- A removable panel in each side of a machine cabinet, through which a chiller inside draws its air.
- Datum: the centre of the opening behind it, 512 × 432 mm.
- M5 threads in the cabinet wall at x = ±268, y = ±228 mm.
- Air: 0.32 m³/s through both panels together, at no more than 2 m/s through the openings.
- A filter mat, 490 × 370 × 8 mm, is fixed to the inside by hook-and-loop tape. All air must pass through it.
- A technician takes the panel off to change the mat and to reach the wiring.
- Workshop with grinding dust; painted.
- 240 a year.

Air decides this panel. Each one passes 0.16 m³/s, so at 2 m/s it needs at least 0.08 m² of opening. I cut 144 slots, 72 × 9 mm, in 6 columns and 24 rows. They give 0.091 m² and 1.8 m/s. The slotted field is 472 × 354 mm and lies wholly within the filter mat, so the mat covers every slot. Bars of 6 and 8 mm between the slots keep the sheet stiff.

Laser-cut slots need no louvre die, which 240 panels a year would hardly repay. The sheet is 1.5 mm DC01, powder-coated and flat.

At 560 × 480 mm the panel laps the opening by 24 mm all round. Four 6.4 mm holes for the M5 screws allow for the spread of the threads in the wall.

The model, in build123d:

```python
"""Side panel. The chiller's 0.32 m3/s, for 5.8 kW at 15 K, come in through both at 1.8 m/s, and leave by its own face in the rear wall."""

from build123d import *

SHEET = 1.5
SIDE_PANEL = (560, 480)
PANEL_LAP = 24
LOUVRE = (72, 9, 15)


def panel_screws(size, rows):
    width, height = size[0] - PANEL_LAP, size[1] - PANEL_LAP
    return [(side * width / 2, height * (k / (rows - 1) - 0.5)) for side in (-1, 1) for k in range(rows)]


with BuildPart() as panel:
    with BuildSketch():
        RectangleRounded(*SIDE_PANEL, 10)
        with GridLocations(LOUVRE[0] + 8, LOUVRE[2], 6, 24):
            SlotOverall(*LOUVRE[:2], mode=Mode.SUBTRACT)
        with Locations(*panel_screws(SIDE_PANEL, 2)):
            Circle(3.2, mode=Mode.SUBTRACT)
    extrude(amount=SHEET)

result = panel.part
```
